We need the fixed contact onto which a pair of disconnector blades closes, in SF6 at 12 kV.

It hangs under a copper bar 32 mm wide, held by one M10 bolt from below. Datum: the bolt's axis at the bar's underside.
- The blades pivot 152 mm below the datum and reach 132 mm from their pivot. Their inner faces embrace 10 mm of copper, centred 35 mm in front of the bolt.
- They are 25 mm wide and swing in sideways from 45° until they stand upright, at 2.6 m/s when they first touch. Springs press each blade on with 270 N.
- With the blades at 45°, at least 50 mm of gas must remain.

The closed switch carries 630 A, and 20 kA for 3 s. It has to take the blades without catching, and nobody can clean it later. Three go into each of 600 units a year.

The joint face is horizontal and the blades need an upright tongue, so the contact is an angle bent from one copper bar, 25 × 10 mm. There is no second joint to heat up. The section is 242 mm², or 2.6 A/mm² at 630 A.

The tongue's middle lies 35 mm in front of the bolt, and its tip 46 mm below the joint face. The blades therefore overlap it by 26 mm. The bend has an inside radius of 10 mm and ends 20 mm below the joint face, just where the blade tips stop, so they bear on flat copper only. With the blades at 45°, about 54 mm of gas is left, from the corner of the tongue's tip to the blades' long edges.

The blades arrive from the side, across the tongue's long edges. These have a 3 mm radius, which spreads the blades instead of letting them strike a corner. The ends are milled round to 2 mm, which eases the field. The whole part is silver plated, as the blades slide on it.

The part in FreeCAD (millimetres):

```python
"""Line contact."""

import math

import FreeCAD as App
import Part
from FreeCAD import Vector

CLEAR = {3: 3.4, 4: 4.5, 5: 5.5, 6: 6.6, 8: 9, 10: 11, 12: 13.5}
ANGLE_OFFSET = 35  # from a bent contact's bolt to the middle of its tongue
CONTACT_T, CONTACT_END = 10, 2
TONGUE_SECTION = (25, CONTACT_T, 3)  # copper bar with rounded edges
BOTTLE_Z = 1028
TERMINAL_T = 16
MAIN = (-161, 1376)
HINGE = (MAIN[0], 860)
CONTACT_R = 106
TOL = 1e-4


def flat_bar(section, path):
    """Bar of (width, thickness, edge radius), bent the flat way along the path, inside radius one thickness."""
    width, t, edge = section
    start, knee, end = [Vector(*p) for p in path]
    x = -width / 2
    bottom, top = knee.z - t / 2, knee.z + t / 2
    back, front = knee.y - t / 2, knee.y + t / 2
    cy, cz = knee.y + 1.5 * t, knee.z + 1.5 * t  # centre of the bend

    def on_bend(r):
        return Vector(x, cy - r * math.cos(math.pi / 4), cz - r * math.sin(math.pi / 4))

    p1 = Vector(x, start.y, bottom)
    p2 = Vector(x, cy, bottom)
    p3 = Vector(x, back, cz)
    p4 = Vector(x, back, end.z)
    p5 = Vector(x, front, end.z)
    p6 = Vector(x, front, cz)
    p7 = Vector(x, cy, top)
    p8 = Vector(x, start.y, top)
    outline = Part.Wire([
        Part.LineSegment(p1, p2).toShape(),
        Part.Arc(p2, on_bend(2 * t), p3).toShape(),
        Part.LineSegment(p3, p4).toShape(),
        Part.LineSegment(p4, p5).toShape(),
        Part.LineSegment(p5, p6).toShape(),
        Part.Arc(p6, on_bend(t), p7).toShape(),
        Part.LineSegment(p7, p8).toShape(),
        Part.LineSegment(p8, p1).toShape(),
    ])
    bar = Part.Face(outline).extrude(Vector(width, 0, 0))

    # the long edges on both sides, not those of the ends
    long_edges = [
        e for e in bar.Edges
        if abs(abs(e.CenterOfMass.x) - width / 2) < TOL
        and abs(e.CenterOfMass.y - start.y) > TOL
        and abs(e.CenterOfMass.z - end.z) > TOL
    ]
    return bar.makeFillet(edge, long_edges)


def contact_path(height):
    return [(0, 16, CONTACT_T / 2), (0, -ANGLE_OFFSET, CONTACT_T / 2), (0, -ANGLE_OFFSET, height)]


def angle_contact(section, path):
    """Its round edges and ends lead the blades on and ease the field. Drawn upside down: +z points down in the switch. Origin: the bolt's axis on the joint face; the tongue stands toward -y, the front."""
    part = flat_bar(section, path)
    foot_y, tongue_z = path[0][1], path[-1][2]
    end_edges = [
        e for e in part.Edges
        if abs(e.CenterOfMass.y - foot_y) < TOL or abs(e.CenterOfMass.z - tongue_z) < TOL
    ]
    part = part.makeFillet(CONTACT_END, end_edges)
    hole = Part.makeCylinder(CLEAR[10] / 2, CONTACT_T + 2, Vector(0, 0, -1))
    return part.cut(hole)


result = angle_contact(TONGUE_SECTION, contact_path(BOTTLE_Z - TERMINAL_T - HINGE[1] - CONTACT_R))
Part.show(result)
```
